Upper half of a vacuum pump's casing, split at its two shafts, for vapour-laden gas, 0 to 1.3 bar, 110 °C, day and night; 1,000 a year. Millimetres: x from the gear end; y, z from midway between the shafts.

- Ductile iron rotors 60 apart, up to 87 K over the casing: lobes 79.8, necks 27.7 across; tip gap 0.1, bare and cold.
- Chambers: x 10–20, 34–46, 60–78, 92–124, 140–210.
- Gas enters the longest from a 47 bore at x 170, then rises from the lower half at x 127.5–136.5, 81.5–88.5, 49.5–56.5, 23.5–30.5, 24 wide, into the next chamber's top.
- Lower half: ten M6, y ±85, every 38 from x 29; dowels 6 at (48, 85), (162, −85); cords at y ±75.
- Flat cover, z 56: M5, y ±35, every 60 from x 15; coolers likewise, y ±59.
- At z 47: M6 for end plates, y ±52; nitrogen (−y), M10, x 27; probes (+y), M6, x 27, 65.

The casing is ductile iron like the rotors, so both grow alike for each kelvin. Of the 0.1 mm tip gap, nickel takes 0.02 mm, and the hotter rotors take 40 x 87 K x 0.000011 = 0.04 mm. Aluminium would widen the 40 mm bore radius by 40 x 90 K x 0.000012 = 0.04 mm more, and so double the 0.04 mm that is left.

It is sand cast solid, milled, and nickel plated against the vapour. The chambers are 80 mm bores cut from one piece, so no joint adds to their lengths. Each rising passage leaves 3.5 mm of wall to the chambers beside it and 4 mm to the shaft bores. Above z 40 a pocket joins the passage to the next chamber's port, so one flat cover closes them all. The cover's seal lies in a groove in this half.

The split face has no groove, as the lower half brings the cords. Its flange is 26 mm thick, and ribs between the screws tie it to the body. The dowel holes are 6.02 mm, for a sliding fit. They are plugged for the plating, as 0.01 mm of nickel on the wall would narrow them to 6.00 mm, too tight for an m6 pin of 6.004 to 6.012 mm. Their iron stays bare, but they lie outside the cords, where the vapour doesn't reach. Two notches 2 mm deep let a bar part the halves.

The model, in CadQuery:

```python
"""Upper casing. Its gear end lies at x = -100 here, so add 100 to get x from the gear end."""

import math
import cadquery as cq

SIDES = (-1, 1)
PITCH = {3: 0.5, 4: 0.7, 5: 0.8, 6: 1, 8: 1.25}
CLEAR = {3: 3.4, 4: 4.5, 5: 5.5, 6: 6.6, 8: 9}
PORT = 10  # M10 x 1, for the nitrogen
GROOVE_W = 2.6
GROOVE_DEPTH = 1.5
DOWEL, DOWEL_LENGTH = 6, 16
LOBES, ROLL_R, GAP = 3, 5, 0.1  # cycloid lobes; gap from their tips to the casing, bare and cold
MESH_GAP = 0.2  # lobe to lobe, bare and cold: nickel takes 0.02, heat 0.06, the gears' play and pitch 0.06, form and run-out 0.03
SPACING = 4 * LOBES * ROLL_R
BORE_D = SPACING + 4 * ROLL_R - MESH_GAP + 2 * GAP
STAGE_WIDTHS, PARTITIONS, END_WALL = (70, 32, 18, 12, 10), (16, 14, 14, 14), 10  # the first stage sweeps 2,000 L/min, the last 286
CASING_X1 = 110
CASING_L = sum(STAGE_WIDTHS) + sum(PARTITIONS) + END_WALL
CASING_X0 = CASING_X1 - CASING_L
CASING_X = CASING_X1 - CASING_L / 2
STAGES = [(CASING_X1 - sum(STAGE_WIDTHS[:k + 1]) - sum(PARTITIONS[:k]), w) for k, w in enumerate(STAGE_WIDTHS)]  # start, width
BARREL_R = 53
CASING_H = 56
SPLIT_W = 188
FLANGE_T = 18
CUSP_Z = 28
CAST_DRAFT, CAST_R, CAST_STOCK = 1, 3, 3  # of the sand castings
PASSAGE_W, PASSAGE_WALL, POCKET_Z, POCKET_R = 24, 3.5, 40, 3.2
INLET_X = 70
INLET_PORT = (56, 40)
OUTLET_X = STAGES[-1][0] + STAGE_WIDTHS[-1] / 2
SPLIT_Y = 85
SPLIT_T = 26
SPLIT_PITCH = 38
SPOT_D, SPOT_DEPTH = 11, 1.5  # under M6 heads
SPLIT_SCREWS = [(CASING_X + SPLIT_PITCH * k, s * SPLIT_Y) for k in range(-2, 3) for s in SIDES]
RIB_T, RIB_W, RIB_XS = 9, 176, [CASING_X + SPLIT_PITCH * (k + 0.5) for k in range(-2, 2)]
SPLIT_DOWELS = [(RIB_XS[0], SPLIT_Y), (RIB_XS[-1], -SPLIT_Y)]
PRY_D, PRY_DEPTH, PRY_NOTCHES = 14, 2, [(RIB_XS[1], SPLIT_W / 2), (RIB_XS[2], -SPLIT_W / 2)]
END_SCREWS = [(s * 52, 47) for s in SIDES]
END_THREAD = 12
LID_SEAL = (201, 54, 8)
LID_SCREW_Y = 35
LID_THREAD = 10
LID_XS = [OUTLET_X + 60 * k for k in range(4)]
LID_SCREWS = [(x, s * LID_SCREW_Y) for x in LID_XS for s in SIDES]
DILUTION_X = -73
DILUTION_Y = 67
DILUTION_Z = 47
DILUTION_BORE = 5
BOSS_SPOT = 20
PORT_THREAD = 9
PROBE_THREAD = 10
THERMOSTAT_X = DILUTION_X + SPLIT_PITCH
PORTS = [(x + 1, min(x + width - 1, INLET_X + INLET_PORT[0] / 2)) for x, width in STAGES]
CLIMBS = [(x - wall + PASSAGE_WALL, x - PASSAGE_WALL) for (x, _), wall in zip(STAGES, PARTITIONS)]
UPPER_POCKETS = [(port[0], climb[1]) for port, climb in zip(PORTS[1:], CLIMBS)]
PLATE_W = 168
PAD = 2
THROAT_D = 28
SLIP = 0.02  # on the dowel holes, which are plugged for the plating
COOLER_YS = (50, 68, 83)
COOLER_SCREW_Y = sum(COOLER_YS[:2]) / 2
TOP_COOLER_HOLES = [(x, s * COOLER_SCREW_Y) for s in SIDES for x in LID_XS]
SHAFTS = [(s * SPACING / 2, 0) for s in SIDES]

CASING_ENDS = (
    cq.Plane((CASING_X0, 0, 0), (0, -1, 0), (-1, 0, 0)),
    cq.Plane((CASING_X1, 0, 0), (0, 1, 0), (1, 0, 0)),
)
SPLIT_FACE = cq.Plane((0, 0, 0), (1, 0, 0), (0, 0, -1))
LAND = cq.Plane((0, 0, CASING_H), (1, 0, 0), (0, 0, 1))


def outline(points, z):
    """A polygon; a third number rounds that corner."""
    face = cq.Face.makeFromWires(cq.Wire.makePolygon([cq.Vector(p[0], p[1], z) for p in points], close=True))
    for p in points:
        if len(p) == 3:
            place = cq.Vector(p[0], p[1], z)
            corner = min(face.Vertices(), key=lambda v: (v.Center() - place).Length)
            face = face.fillet2D(p[2], [corner])
    return face


def drill(body, d, depth, plane, places=((0, 0),)):
    """Holes that go into the face on that plane."""
    return body.cut(cq.Workplane(plane).pushPoints(list(places)).circle(d / 2).extrude(-depth))


def tap(body, d, depth, plane, places=((0, 0),)):
    """Blind threads, with the core hole two pitches deeper."""
    pitch = PITCH.get(d, 1)
    body = drill(body, d, depth, plane, places)
    return drill(body, round(d - pitch, 1), depth + 2 * pitch, plane, places)


def rounded_block(length, width, corner, x, top, depth):
    return (
        cq.Workplane("XY", origin=(x, 0, top))
        .rect(length, width)
        .extrude(-depth)
        .edges("|Z")
        .fillet(corner)
    )


def pocket(body, x0, x1, width, top, depth):
    return body.cut(rounded_block(x1 - x0, width, POCKET_R, (x0 + x1) / 2, top, depth))


def square_groove(body, size, x, z):
    length, width, corner = size
    outer = rounded_block(length + GROOVE_W, width + GROOVE_W, corner + GROOVE_W / 2, x, z, GROOVE_DEPTH)
    inner = rounded_block(length - GROOVE_W, width - GROOVE_W, corner - GROOVE_W / 2, x, z, GROOVE_DEPTH)
    return body.cut(outer.cut(inner))


def barrel_block(land):
    """Both barrels, with the land on top and the split flange below."""
    y, c = SPACING / 2, BARREL_R * math.sqrt(0.5)
    height = CASING_H + CAST_STOCK + CAST_R
    low = land / 2 + 1
    high = low - height * math.tan(math.radians(CAST_DRAFT))
    start = (CASING_X0, 0, 0)
    barrels = (
        cq.Workplane("YZ", origin=start)
        .moveTo(y + BARREL_R, 0)
        .threePointArc((y + c, c), (y, BARREL_R))
        .lineTo(-y, BARREL_R)
        .threePointArc((-y - c, c), (-y - BARREL_R, 0))
        .close()
        .extrude(CASING_L)
    )
    top = (
        cq.Workplane("YZ", origin=start)
        .polyline([(-low, 0), (low, 0), (high, height), (-high, height)])
        .close()
        .extrude(CASING_L)
    )
    flange = (
        cq.Workplane("YZ", origin=start)
        .center(0, (SPLIT_T - CAST_STOCK) / 2)
        .rect(SPLIT_W + 10, SPLIT_T + CAST_STOCK)
        .extrude(CASING_L)
    )
    return (
        barrels.union(top)
        .union(flange)
        .edges("|X")
        .filter(lambda e: 0 < e.Center().z < CASING_H and abs(e.Center().y) < SPLIT_W / 2)
        .fillet(CAST_R + 1)
        .edges("|X and >Z")
        .fillet(CAST_R - 1)
    )


def casing_casting():
    """One pattern for both halves, parted under the split face, with stock on that face, the land and the ends."""
    top, neck = CASING_H + CAST_STOCK, CASING_L / 2 - FLANGE_T
    quarter = [(CASING_L / 2 + CAST_STOCK + 1, PLATE_W / 2), (neck - 1, PLATE_W / 2, CAST_R), (neck - 5, SPLIT_W / 2, 2 * CAST_R)]
    half = quarter + [(-p[0], *p[1:]) for p in quarter[::-1]]
    shoulder = [(SPLIT_W / 2 + 1, -CAST_STOCK), (SPLIT_W / 2 + 1, SPLIT_T), (DILUTION_Y, top)]

    ribs = (
        cq.Workplane("XY", origin=(0, 0, -CAST_STOCK))
        .pushPoints([(x, 0) for x in RIB_XS])
        .slot2D(RIB_W, RIB_T, 90)
        .pushPoints([(CASING_X0, 0), (CASING_X1, 0)])
        .rect(2 * FLANGE_T, SPLIT_W + 20)
        .extrude(top + 4 * CAST_R + 1, taper=CAST_DRAFT)
    )

    def at_root(edge):
        """Where the ribs and end flanges rise from the barrels and the split flange."""
        c = edge.Center()
        return SPLIT_T - 1 < c.z < top + CAST_R + 1 and (c.z < SPLIT_T + 1 or abs(c.y) < 80)

    # wide enough for the coolers, the dilution port and the probe
    body = barrel_block(2 * (DILUTION_Y + PAD)).union(ribs)
    body = body.edges("not |X").filter(at_root).fillet(CAST_R)

    plan = outline([(CASING_X + s * p[0], s * p[1], *p[2:]) for s in SIDES for p in half], -CAST_STOCK)
    plan = cq.Solid.extrudeLinear(plan, cq.Vector(0, 0, top + CAST_STOCK + 0.5), CAST_DRAFT)
    sides = (
        cq.Workplane("YZ", origin=(CASING_X, 0, 0))
        .polyline(shoulder + [(-y, z) for y, z in shoulder[::-1]])
        .close()
        .extrude(CASING_L, both=True)
    )
    return body.intersect(cq.Workplane(obj=plan)).intersect(sides)


def casing_half():
    """What is machined alike in both halves, with the split face at z = 0 and the land at the top."""
    body = casing_casting().intersect(
        cq.Workplane("XY", origin=(CASING_X, 0, 0)).box(CASING_L, SPLIT_W + 2, CASING_H, centered=(True, True, False))
    )
    body = drill(body, THROAT_D, CASING_L, CASING_ENDS[1], SHAFTS)
    for x, width in STAGES:
        for y, z in SHAFTS:
            body = body.cut(cq.Workplane("YZ", origin=(x, y, z)).circle(BORE_D / 2).extrude(width))
        body = body.cut(cq.Workplane("YZ", origin=(x, 0, 0)).rect(SPACING, 2 * CUSP_Z).extrude(width))
    for way in PORTS[1:] + CLIMBS:
        body = pocket(body, *way, PASSAGE_W, CASING_H, CASING_H)
    body = square_groove(body, LID_SEAL, CASING_X, CASING_H)
    body = tap(body, 5, LID_THREAD, LAND, LID_SCREWS)
    for face in CASING_ENDS:
        body = tap(body, 6, END_THREAD, face, END_SCREWS)
    return body


front, *rear = [
    cq.Plane((x, s * DILUTION_Y, DILUTION_Z), (1, 0, 0), (0, s, 0))
    for x, s in ((DILUTION_X, -1), (DILUTION_X, 1), (THERMOSTAT_X, 1))
]

part = casing_half()
part = pocket(part, INLET_X - INLET_PORT[0] / 2, INLET_X + INLET_PORT[0] / 2, INLET_PORT[1], CASING_H, CASING_H)
for way in UPPER_POCKETS:
    part = pocket(part, *way, PASSAGE_W, CASING_H, CASING_H - POCKET_Z)
part = drill(part, CLEAR[6], SPLIT_T, SPLIT_FACE, SPLIT_SCREWS)
part = drill(part, SPOT_D, SPOT_DEPTH, cq.Plane((0, 0, SPLIT_T), (1, 0, 0), (0, 0, 1)), SPLIT_SCREWS)
part = drill(part, DOWEL + SLIP, DOWEL_LENGTH / 2 + 1, SPLIT_FACE, [(x, -y) for x, y in SPLIT_DOWELS])
part = drill(part, PRY_D, PRY_DEPTH, SPLIT_FACE, PRY_NOTCHES)
for face in (front, *rear):
    part = part.cut(cq.Workplane(face).circle(BOSS_SPOT / 2).extrude(SPLIT_T))
part = tap(part, PORT, PORT_THREAD, front)
part = drill(part, DILUTION_BORE, DILUTION_Y, front)
for face in rear:
    part = tap(part, 6, PROBE_THREAD, face)
part = tap(part, 5, LID_THREAD, LAND, TOP_COOLER_HOLES)

result = part
```
